- Top of a hoist handle. A coiled cable round the hoist rope gathers on it as the handle rises.
- Datum: the rope's axis, on top of the handle's neck, which measures 92 × 84 mm. M4 screws come down into the neck at x = ±34, y = ±30.
- A soft buffer on the rope, 25 mm across, stands up through the middle.
- The coil is 147 mm across outside and 129 mm inside, of 9 mm cable, and weighs 0.7 kg. When stretched it pulls upwards and sideways, so its end must be held at a 69 mm radius by a cable tie 4.8 mm wide.
- The cable plugs into a panel socket with an M16 body, 31 mm from the axis. Its flange is 19 mm across flats, and a 3 mm nut holds it from below.
- Close to hands and faces, indoors.
- 120 a year.

The load is light, but the shape has a rim, slots and a bevel, and 120 a year don't pay for a mould. It is therefore printed in PA12 powder and painted.

The dish is 170 mm across and 6 mm thick. A 4 mm high rim leaves 7.5 mm round the coil, which keeps the lowest turn from slipping off as the cable settles. The underside is bevelled at the edge, since this is the part that a hand or head meets first.

The 34 mm bore clears the buffer by 4.5 mm all round. Four 4.5 mm holes match the neck's screws, and a 16.4 mm hole takes the socket.

Two slots, one either side of the 69 mm radius, let a cable tie hold the coil's end. The stretched cable then pulls on the dish and not on its plug.

The part in OpenSCAD (millimetres):

```openscad
// Coil dish. The coiled cable gathers on it as the handle rises, and plugs into its socket.

$fn = 240;
eps = 0.01;

CLEAR_4 = 4.5;  // ISO 273 medium

COIL_R = 69;
HOOD_T = 6;
TIP_SOCKET_D = 16;
NECK_SCREWS = [for (x = [-34, 34], y = [-30, 30]) [x, y]];
DISH_D = 170;
DISH_BORE = 34;
DISH_T = HOOD_T;
DISH_SOCKET_X = 31;
TIE_ANGLE = 165;
TIE_W = 4.8;
TIE_T = 1.2;
TIE_GAP = 9.2;

module drill(points, d, depth) {
    for (p = points)
        translate([p[0], p[1], -eps])
            cylinder(d = d, h = depth + 2 * eps);
}

// The two slots of a cable tie.
module tie_slots() {
    for (side = [-1, 1])
        translate([0, side * (TIE_GAP / 2 + TIE_T), HOOD_T / 2])
            cube([TIE_W + 1, 2 * TIE_T, HOOD_T + 2 * eps], center = true);
}

module dish() {
    r = DISH_D / 2;
    rotate_extrude()
        polygon([
            [DISH_BORE / 2, 0],
            [r - 8, 0],
            [r, DISH_T],
            [r, DISH_T + 4],
            [r - 4, DISH_T + 4],
            [r - 4, DISH_T],
            [DISH_BORE / 2, DISH_T]
        ]);
}

difference() {
    dish();
    rotate([0, 0, TIE_ANGLE])
        translate([COIL_R, 0, 0])
            rotate([0, 0, 90])
                tie_slots();
    drill(NECK_SCREWS, CLEAR_4, DISH_T);
    drill([[DISH_SOCKET_X, 0]], TIP_SOCKET_D + 0.4, DISH_T);
}
```
